Design the fixed half of an adjustable spray nozzle. A cap screws over it, and the spray is set by turning that cap. Measure from the end face on the lance side, with the cap in its spraying position.

- Lance: a stainless tube of 8 mm outside and 6 mm bore, joined for good.
- Cap: M14 × 1 inside from 7.5 to 15 mm. Then comes an 11 mm bore from 18 to 27 mm, ending in a drilled 118° floor that meets a 1.2 mm orifice at 29.9 mm.
- Seal: an O-ring of 8.5 × 1.5 mm between body and cap bore.

At 6 bar it should give about 1 litre of water a minute in a cone of about 70°. Screwing the cap in by about half a turn must shut it off. Five a year.

A wide cone needs water that spins as it leaves the orifice. So the 4 mm bore ends blind, and two 1.2 mm holes lead out of it, offset 1.3 mm from the axis. They set the water turning in the space between the 7 mm nose and the cap. Through the 1.2 mm orifice I expect 35 m/s × 1.13 mm² × 0.4, or 0.95 litre a minute. Flow and angle remain to be tested.

The nose ends in a 90° cone that runs down to 0.6 mm at 29.7 mm. The orifice's edge meets it after 0.54 mm, just over half a turn, and shuts.

The O-ring's groove is 8.6 mm in diameter and 2.1 mm wide. It leaves 1.2 mm for the 1.5 mm cord, a squeeze of a fifth. The lance is soldered into a socket 8.1 mm wide and 6 mm deep.

Free-cutting brass suits the fine thread, the needle and the small drilled holes, and it doesn't rust.

CAD program (FreeCAD, mm):

```python
"""Nozzle body. Two tangential holes set the liquid swirling round the needle: about 1 litre a minute in a 70 degree cone at 6 bar."""

import math
import FreeCAD as App
import Part
from FreeCAD import Vector

SOCKET_D = 8.1
SOCKET_L = 6
COLLAR_D, COLLAR_L, NOZZLE_THREAD_FROM = 12.5, 6, 7.6
NOZZLE_THREAD = 14
NOZZLE_THREAD_END = 13
LAND_D, LAND_END, GROOVE_D, GROOVE_AT, GROOVE_W = 10.9, 23.5, 8.6, 19.8, 2.1
NOSE_D, NOSE_END, NEEDLE_D, NEEDLE_END = 7, 26.5, 0.6, 29.7
NOZZLE_BORE, NOZZLE_BORE_END, SWIRL_D, SWIRL_AT, SWIRL_OFFSET = 4, 26, 1.2, 25.2, 1.3
DRILL_POINT = math.tan(math.radians(31))


def turned(outline):
    """A half section (radius, z), ready to be revolved about Z."""
    points = [Vector(r, 0, z) for r, z in outline]
    return Part.Face(Part.makePolygon(points + points[:1]))


thread, land = NOZZLE_THREAD / 2, LAND_D / 2
half = turned([(SOCKET_D / 2 + 0.3, 0), (COLLAR_D / 2 - 0.4, 0), (COLLAR_D / 2, 0.4), (COLLAR_D / 2, COLLAR_L), (thread, NOZZLE_THREAD_FROM),
               (thread, NOZZLE_THREAD_END - 0.7), (thread - 0.7, NOZZLE_THREAD_END), (land, NOZZLE_THREAD_END), (land, GROOVE_AT),
               (GROOVE_D / 2, GROOVE_AT), (GROOVE_D / 2, GROOVE_AT + GROOVE_W), (land, GROOVE_AT + GROOVE_W), (land, LAND_END - 0.4),
               (land - 0.4, LAND_END), (NOSE_D / 2, LAND_END), (NOSE_D / 2, NOSE_END), (NEEDLE_D / 2, NEEDLE_END), (0, NEEDLE_END),
               (0, NOZZLE_BORE_END + NOZZLE_BORE / 2 * DRILL_POINT), (NOZZLE_BORE / 2, NOZZLE_BORE_END), (NOZZLE_BORE / 2, SOCKET_L),
               (SOCKET_D / 2, SOCKET_L), (SOCKET_D / 2, 0.3)])
part = half.revolve(Vector(0, 0, 0), Vector(0, 0, 1), 360)
for side in (1, -1):
    part = part.cut(Part.makeCylinder(SWIRL_D / 2, NOSE_D, Vector(0, side * SWIRL_OFFSET, SWIRL_AT), Vector(side, 0, 0)))

result = part
Part.show(result)
```
